A ring choke, 70 mm across and 40 mm high over its copper, is potted in a housing that hangs outdoors on the back of a sealed box and gives about 20 W to air drawn upward by fans just above. The housing's open face seals on a foam gasket against the flat back plate, held by four M4 screws from inside the box on a 70 mm square about the middle; the choke's leads leave 22 mm above the middle. Neighbouring housings stand 106 mm apart, and 88 mm are free behind the sealing face. Filled, it weighs about 1.2 kg, and 150,000 are needed a year.

At 150,000 a year a die casting in A380 gives cup, flange and fins in one shot. The cup is 88 mm outside with a 3 mm wall and 48 mm deep inside, so the choke has about 5 mm of potting round it. The flange is 105 mm across, which leaves 1 mm to the next housing, with ears for the screws.

Nine vertical fins rise to 77 mm, 26 mm above the cup's floor. They start 4.2 mm thick, and with 1.1° of draft end at about 1.2 mm. Their upper ends are bevelled most, to open the way to the fans. The outer two end on the screw bosses and so feed them with metal. The narrow wedges between cup and outer fins are filled solid, since thin steel there would be weak in the die.

The screw holes are cored, then drilled and tapped blind, so that no water follows a thread.

The part in CadQuery (millimetres):

```python
"""Choke pot."""

import math
import cadquery as cq


def row(middle, pitch, count):
    return [middle + pitch * (k - (count - 1) / 2) for k in range(count)]


def grid(across, up):
    return [(a, b) for b in up for a in across]


PITCH = {3: 0.5, 4: 0.7, 5: 0.8, 6: 1, 8: 1.25, 10: 1.5}
THREAD_DEPTH = 7.5  # blind threads in aluminium
POT_FLANGE_D, POT_FLANGE_T, POT_EAR_R, POT_CUP_D, POT_CUP_H, POT_CUP_R, POT_H = 105, 5.5, 9.5, 88, 51, 5, 77
POT_FINS, POT_FIN_PITCH, POT_FIN_ROOT, POT_FIN_DRAFT, POT_FIN_D, POT_BEVELS, POT_EAR_BLEND = 9, 8.75, 4.2, 1.1, 103, (10.5, 3.5), 3
POT_SCREW_PITCH = (POT_FINS - 1) * POT_FIN_PITCH  # the outer fins end on the bosses
POT_SCREWS = grid(row(0, POT_SCREW_PITCH, 2), row(0, POT_SCREW_PITCH, 2))
CAST_WALL, CAST_DRAFT, FLANGE_DRAFT, CAST_ROOT_R, BOSS_ROOT_R, FIN_FOOT_R = 3, 1.3, 2, 1, 0.8, 0.6
CAST_BOSS_D, CAST_BOSS_H, CORE_PIN = 9, 11.5, (3.3, 2.9, 9.4)  # the pin cores as deep as the drill goes, so that it stays in the sound skin
POT_WEB = 64


def blind_threads(part, spots, d):
    """Threads that go up from the face on z = 0."""
    return (
        part.copyWorkplane(cq.Workplane("YX"))
        .pushPoints([(y, x) for x, y in spots])
        .cboreHole(d - PITCH[d], d, THREAD_DEPTH, THREAD_DEPTH + 1.5 * PITCH[d])
    )


def pot_flange():
    outline = (
        cq.Sketch()
        .circle(POT_FLANGE_D / 2)
        .push(POT_SCREWS)
        .circle(POT_EAR_R)
        .clean()
        .reset()
        .vertices()
        .filter(
            lambda corner: abs(corner.Center().y) > 1
            and math.isclose(corner.Center().Length, POT_FLANGE_D / 2, abs_tol=1e-3)
        )
        .fillet(POT_EAR_BLEND)
        .reset()
    )
    return cq.Workplane().placeSketch(outline).extrude(POT_FLANGE_T, taper=FLANGE_DRAFT)


def pot_cup(inset):
    return (
        cq.Workplane()
        .circle(POT_CUP_D / 2 - inset)
        .extrude(POT_CUP_H - inset, taper=CAST_DRAFT)
        .faces(">Z")
        .edges()
        .fillet(POT_CUP_R - inset)
    )


def cast_bosses(spots):
    return (
        cq.Workplane()
        .pushPoints(spots)
        .circle(CAST_BOSS_D / 2)
        .extrude(CAST_BOSS_H, taper=FLANGE_DRAFT)
        .faces(">Z")
        .edges()
        .fillet(CAST_ROOT_R)
    )


def cored_leads(spots):
    mouth, tip, depth = CORE_PIN
    pin = cq.Solid.makeCone(mouth / 2, tip / 2, depth)
    return cq.Workplane().pushPoints(spots).eachpoint(lambda place: pin.moved(place))


def pot_fins():
    fins = cq.Workplane()
    for x in row(0, POT_FIN_PITCH, POT_FINS):
        length = math.sqrt((POT_FIN_D - POT_FIN_ROOT) ** 2 - (2 * x) ** 2) + POT_FIN_ROOT
        fins = fins.pushPoints([(x, 0)]).slot2D(length, POT_FIN_ROOT, 90)
    fins = fins.extrude(POT_H, taper=POT_FIN_DRAFT)
    for y, bevel in zip(row(0, -POT_FIN_D, 2), POT_BEVELS):
        fins = fins.cut(
            cq.Workplane("YZ")
            .pushPoints([(y, POT_H)])
            .polygon(4, 2 * bevel)
            .extrude(POT_FLANGE_D / 2, both=True)
        )
    return fins


def join(part, body, radius):
    """Fuses the body to the part and rounds the edges where the two meet, above the sealing face."""

    def at_root(edge):
        middle = edge.positionAt(0.5)
        if middle.z < 1:
            return False
        spot = cq.Vertex.makeVertex(*middle.toTuple())
        return all(spot.distance(side.val()) < 1e-3 for side in (body, part))

    def place(edge):
        middle = edge.positionAt(0.5)
        return middle.x, middle.y

    return part.union(body).edges().filter(at_root).sort(place).fillet(radius)


def pot_casting():
    """The sealing face lies on z = 0; the fins run along y, and are bevelled most under the fans."""
    # fills the wedges between the cup and its outer fins
    web = cq.Workplane().rect(POT_SCREW_PITCH + 2, POT_WEB).extrude(POT_CUP_H, taper=CAST_DRAFT)
    pot = pot_cup(0).union(web)
    for body, radius in ((pot_fins(), CAST_ROOT_R), (cast_bosses(POT_SCREWS), BOSS_ROOT_R)):
        pot = join(pot, body, radius)
    pot = pot.union(pot_flange())
    flange_top = (
        pot.faces("|Z")
        .filter(lambda face: math.isclose(face.Center().z, POT_FLANGE_T, abs_tol=1e-3))
        .val()
    )
    pot = pot.newObject(flange_top.innerWires()).edges().fillet(FIN_FOOT_R)
    return pot.cut(cored_leads(POT_SCREWS)).cut(pot_cup(CAST_WALL))


result = blind_threads(pot_casting(), POT_SCREWS, 4)
```
